We need a score marker for a tabletop football game: a child moves it with one finger, and it stays put when the table is knocked. It runs on a plastic strip 16 mm wide and 2 mm thick, whose underside is 6 mm above a wooden board. Holders 156 mm apart, 21 mm wide and 13 mm high, end its run. Ten ticks, 15.3 mm apart and 1.2 mm wide, lie on the strip's upper face, the outermost 69 mm from its middle; the player must see at once which one counts, and the marker should stand on the first and last when it meets a holder. It is threaded on before the holders are fitted. The yearly need is 100,000, for indoor use.

Meeting a holder at 78 mm with its centre at 69 mm fixes the length at 18 mm. An 11 mm window, shorter than the 15.3 mm step, shows a single tick.

The frame is ABS with 1.5 mm walls and wraps the strip's edges with 0.4 mm of play. Two cross bars lie on top of the strip. Below it two leaves, each 15 mm long, 4 mm wide and 1.4 mm thick, reach across from opposite sides. A pip near each tip would stand 0.4 mm inside the strip, so the leaf bends by that much. With 13 mm from root to pip it presses with about 1.1 N, at 11 MPa in the root. Friction above and below then gives about 2 × 2.2 × 0.3 = 1.3 N to move it.

The leaves lie under the window, so the mould reaches them from above and opens in a straight pull. The frame's underside stays 4.2 mm off the board; the leaf tips, bent down by about 0.5 mm, clear it by 3.7 mm.

The model, in OpenSCAD:

```openscad
// Slider. A frame round the strip (z = 0 at its underside); the pips of two leaves below draw the cross bars down onto it.

$fn = 96;

STRIP_W = 16;
STRIP_T = 2;
SLIDER_L = 18;
SLIDER_T = 1.5;
WINDOW_L = 11;
// two friction springs under the strip
LEAF_L = 15;
LEAF_W = 4;
LEAF_T = 1.4;
LEAF_Y = 2.7;
LEAF_GAP = 0.4;
PIP_R = 1.8;
PIP_PRESS = 0.4;
SLIDER_PLAY = 0.4;
SLIDER_GAP = STRIP_W + SLIDER_PLAY;
SLIDER_LOW = -LEAF_GAP - LEAF_T;
DRAFT = 1;
CORNER_R = 1;
EPS = 0.01;

// The room under the cross bars.
module slider_channel() {
    height = STRIP_T - SLIDER_LOW + EPS;
    flare = 2 * height * tan(DRAFT);
    for (side = [-1, 1])
        translate([0, side * (SLIDER_L + WINDOW_L - 1) / 2, STRIP_T])
            mirror([0, 0, 1])
                linear_extrude(height = height, scale = [1 + flare / SLIDER_GAP, 1 + flare / SLIDER_L])
                    square([SLIDER_GAP, SLIDER_L], center = true);
}

module outline() {
    height = STRIP_T + SLIDER_T - SLIDER_LOW;
    x = SLIDER_GAP / 2 + SLIDER_T - CORNER_R;
    y = SLIDER_L / 2 - CORNER_R;
    translate([0, 0, SLIDER_LOW])
        hull()
            for (i = [-1, 1], j = [-1, 1])
                translate([i * x, j * y, 0])
                    cylinder(h = height, r1 = CORNER_R, r2 = CORNER_R - height * tan(DRAFT));
}

module window() {
    translate([-SLIDER_GAP / 2, -WINDOW_L / 2, SLIDER_LOW - EPS])
        cube([SLIDER_GAP, WINDOW_L, SLIDER_L]);
}

module slider() {
    difference() {
        outline();
        slider_channel();
        window();
    }
}

leaf_x = SLIDER_GAP / 2 - LEAF_L;

// The pip is rooted in the leaf.
module pip() {
    height = LEAF_GAP + PIP_PRESS;
    translate([leaf_x + LEAF_W / 2, LEAF_Y, -LEAF_GAP])
        rotate_extrude()
            polygon([
                [0, -LEAF_T / 2],
                [PIP_R, -LEAF_T / 2],
                [PIP_R, 0],
                [PIP_R / 3, height],
                [0, height]
            ]);
}

module leaf() {
    translate([leaf_x, LEAF_Y - LEAF_W / 2, SLIDER_LOW])
        cube([LEAF_L + SLIDER_T / 2, LEAF_W, LEAF_T]);
    pip();
}

union() {
    slider();
    leaf();
    rotate([0, 0, 180]) leaf();
}
```
